A proximity switch must report when a robot arm's inner tube is fully up, but the switch sits on the carriage behind the arm's middle stage, so the tube needs a target that reaches back to it. Take the datum midway between two M5 threads, 20 mm apart vertically, in the tube's side wall: the inductive switch (5 mm range on steel) has its face 81 mm behind, its sensing spot level with the datum and 6 mm out from the wall's plane, while the middle stage slides past 3 mm inside that plane and the space for the other arm begins 23 mm outside it. The tube travels 860 mm at up to 3.2 m/s, and 600 targets are needed a year, for arms of both hands.

The switch's range is given on steel, so the target is 2 mm DC01 sheet, laser-cut, folded once and zinc plated.

The long leg lies flat on the tube's wall and runs straight back. All of its thickness is outside the wall's plane, so it keeps the full 3 mm from the sliding stage. At the back a 16 mm flange turns outward in front of the switch, 2 mm from its face, well inside the 5 mm range. It ends 7 mm short of the other arm's space.

The flag is 32 mm high. Lifting and braking act along that height, where the sheet is stiffest. Two 5.5 mm holes sit symmetrically about mid-height, so the same piece turned upside down fits the arm of the other hand.

CAD program (CadQuery, mm):

```python
"""Tube flag. Reaches back past the middle stage, so that the arm-up switch reports the member that enters the mould.
The datum between the two threads is at (23, -111, 0); +y runs back to the switch, -x outward from the tube's wall, and z up."""

import cadquery as cq


def about(middle, half):
    return middle - half, middle + half


CLEAR = {3: 3.4, 4: 4.5, 5: 5.5, 6: 6.6, 8: 9, 10: 11, 12: 14}
PANEL = 2
MOUNT_T = 12  # the carriage plate, with the switch on its front
SWITCH_W = 18
UP_SWITCH = (17, 8)
FLAG_GAP = 2
UP_FLAG_W = 32
ARM_X = 48
TUBE_W = 50
TUBE_Y = -108
LINK_SCREWS = (-3, about(0, 10))

wall, face = ARM_X - TUBE_W / 2, -MOUNT_T - SWITCH_W - FLAG_GAP
end, tip = TUBE_Y - 11, UP_SWITCH[0] - SWITCH_W / 2 - 1
radius = PANEL  # inside the bend
outer = radius + PANEL

flag = (
    cq.Workplane("XY")
    .moveTo(wall, end)
    .lineTo(wall, face - outer)
    .tangentArcPoint((-outer, outer))
    .lineTo(tip, face)
    .lineTo(tip, face - PANEL)
    .lineTo(wall - outer, face - PANEL)
    .tangentArcPoint((radius, -radius))
    .lineTo(wall - PANEL, end)
    .close()
    .extrude(UP_FLAG_W / 2, both=True)
)

holes = (
    cq.Workplane("YZ", origin=(wall, TUBE_Y + LINK_SCREWS[0], 0))
    .pushPoints([(0, z) for z in LINK_SCREWS[1]])
    .circle(CLEAR[5] / 2)
    .extrude(-PANEL)
)

result = flag.cut(holes)
```
